Job: carry one rotor motor at the end of a drone's arm and house its speed controller. These mark the clockwise rotors and have to be red. 600 a year.

Origin on the rotor axis at the motor's seating face, z up, the arm coming from −x.

- Arm: carbon tube, 25 mm outside, axis at z = −15, ending at x = −36. A 7 mm harness comes out of it, in a grommet for a 10 mm hole. The tube's underside has two 3.3 mm rivet holes, at x = −59 and −45.
- Motor: base 64 mm across, with a pilot 20 mm in diameter and 1.5 high, and four M4 threads on a 25 mm square. Its leads come down at y = −27.
- Controller: 38 × 28 × 14 mm, centred at x = 3. It is taped to a separate 1.5 mm plate, cut to suit your part, that closes it from below. It needs cooling.

Thrust is 57 N upward and torque 1.5 N m. Every gram sits at the far end of the arm.

The mount has to be a stiff seat, a tube socket and a heat sink at once, so it is a shell milled from 6061-T6 and anodised red. It is hollowed from below to 2 mm walls and a 2.5 mm roof.

In plan it is a 35 mm radius that runs by two tangents into a 31 mm wide neck. It is 29 mm high, which leaves about 1.5 mm under the tube. The socket is 31 mm deep and bored 25.1 mm for glue, with two rivet holes below. A 4 mm end wall stops the tube and holds the grommet. The pocket runs on beside the socket to save weight.

The roof has a 20.1 mm hole for the pilot, four 4.5 mm holes and one for the leads. At 1.5 N m each motor screw takes 21 N. Three M3 bosses carry the closing plate, which lies flush in a 1.5 mm recess. The recess keeps off the thin wall under the tube.

The part in OpenSCAD (millimetres):

```openscad
// Red motor mount.

$fn = 96;
eps = 0.01;

PITCH_M3 = 0.5;  // ISO 261 coarse
CLEAR_M4 = 4.5;  // ISO 273 medium
RIVET_HOLE = 3.3;
LEAD_IN = 0.4;
BOND_GAP = 0.1;  // on the diameter of a bonded socket
SHEET_T = 1.5;

ARM_Z = 460;
TUBE_D = 25;
HARNESS_PORT = 10;
MOUNT_TOP = 475;
MOUNT_H = 29;
MOUNT_R = 35;
NECK_X = -67;
NECK_W = 31;
SOCKET_X = -36;
TUBE_Z = ARM_Z - MOUNT_TOP;
MOUNT_WALL = 2;
ROOF_T = 2.5;
SOCKET_FLOOR = 4;
SOCKET_WALL = 1.5;
CHEEK_X = -39;  // the pocket runs on into the cheeks on both sides of the tube's socket
CHEEK_R = 4.2;
COVER_INSET = 1.4;
COVER_X = -40.5;
COVER_CORNER_R = 4.5;
COVER_PLAY = 0.2;
COVER_NOTCH = [-34, 20];  // x and width: the cover's seat keeps off the thin wall under the tube
COVER_SCREW_R = 27.5;
COVER_SCREW_ANGLES = [0, 126, -126];
COVER_BOSS_R = 3.5;
MOUNT_RIVETS = [-59, -45];  // they hold the bond and, with the rivets at the tube's other end, set the rotor upright
LEAD_HOLE_R = 27;
LEAD_HOLE_D = 7;
MOTOR_SCREW = 12.5;  // 4 x M4 on a 25 mm square
PILOT_D = 20;

// A hole down from the origin.
module hole(d, depth) {
    translate([0, 0, -depth]) cylinder(d = d, h = depth + eps);
}

// A blind thread, with the core hole three pitches deeper.
module tapped(m, pitch, depth) {
    hole(m, depth);
    hole(m - pitch, depth + 3 * pitch);
}

// A 90 degree chamfer of that width on the mouth of a hole.
module countersunk(d, size) {
    translate([0, 0, -size])
        cylinder(r1 = d / 2, r2 = d / 2 + size + eps, h = size + eps);
}

// Rounds the outer corners of a profile.
module rounded(r) {
    offset(r = r) offset(delta = -r) children();
}

// A round end, and two tangents toward the neck that stop at x = end.
module mount_outline(inset = 0, end = NECK_X) {
    reach = norm([NECK_X, NECK_W / 2]);
    r = MOUNT_R - inset;
    touch = atan2(NECK_W / 2, NECK_X) - acos(MOUNT_R / reach);
    half = (r - end * cos(touch)) / sin(touch);
    hull() {
        circle(r, $fn = 240);
        translate([end, -half]) square([1, 2 * half]);
    }
}

// Two ears close the cheeks' pockets.
module cover_outline(play = 0) {
    x = COVER_NOTCH[0] - play;
    width = COVER_NOTCH[1] - 2 * play;
    rounded(COVER_CORNER_R + play) difference() {
        mount_outline(COVER_INSET - play, COVER_X - play);
        rounded(1.5 - play)
            translate([x - MOUNT_R, -width / 2]) square([MOUNT_R, width]);
    }
}

module pocket_outline() {
    socket_w = TUBE_D + 2 * SOCKET_WALL;
    rounded(CHEEK_R) difference() {
        mount_outline(MOUNT_WALL, CHEEK_X);
        translate([SOCKET_X + SOCKET_FLOOR - MOUNT_R, -socket_w / 2])
            square([MOUNT_R, socket_w]);
        // a boss for each of the cover's screws stands out from the wall
        for (angle = COVER_SCREW_ANGLES)
            rotate(angle) hull()
                for (x = [COVER_SCREW_R, 2 * MOUNT_R - COVER_SCREW_R])
                    translate([x, 0]) circle(COVER_BOSS_R);
    }
}

difference() {
    translate([0, 0, -MOUNT_H])
        linear_extrude(MOUNT_H) rounded(1.5) mount_outline();

    translate([0, 0, -MOUNT_H - eps]) {
        linear_extrude(MOUNT_H - ROOF_T + eps) pocket_outline();
        linear_extrude(SHEET_T + eps) cover_outline(COVER_PLAY);
    }

    for (angle = COVER_SCREW_ANGLES)
        rotate(angle) translate([COVER_SCREW_R, 0, SHEET_T - MOUNT_H])
            rotate([180, 0, 0]) tapped(3, PITCH_M3, 8);

    hole(PILOT_D + 0.1, ROOF_T + eps);
    countersunk(PILOT_D + 0.1, LEAD_IN);
    for (x = [-MOTOR_SCREW, MOTOR_SCREW], y = [-MOTOR_SCREW, MOTOR_SCREW])
        translate([x, y, 0]) hole(CLEAR_M4, ROOF_T + eps);
    translate([0, -LEAD_HOLE_R, 0]) hole(LEAD_HOLE_D, ROOF_T + eps);

    // the tube's socket
    translate([NECK_X, 0, TUBE_Z]) rotate([0, -90, 0]) {
        hole(TUBE_D + BOND_GAP, SOCKET_X - NECK_X);
        countersunk(TUBE_D + BOND_GAP, 0.3);
        hole(HARNESS_PORT, SOCKET_X + SOCKET_FLOOR - NECK_X + eps);
    }

    for (x = MOUNT_RIVETS)
        translate([x, 0, -MOUNT_H]) rotate([180, 0, 0]) hole(RIVET_HOLE, 3);
}
```
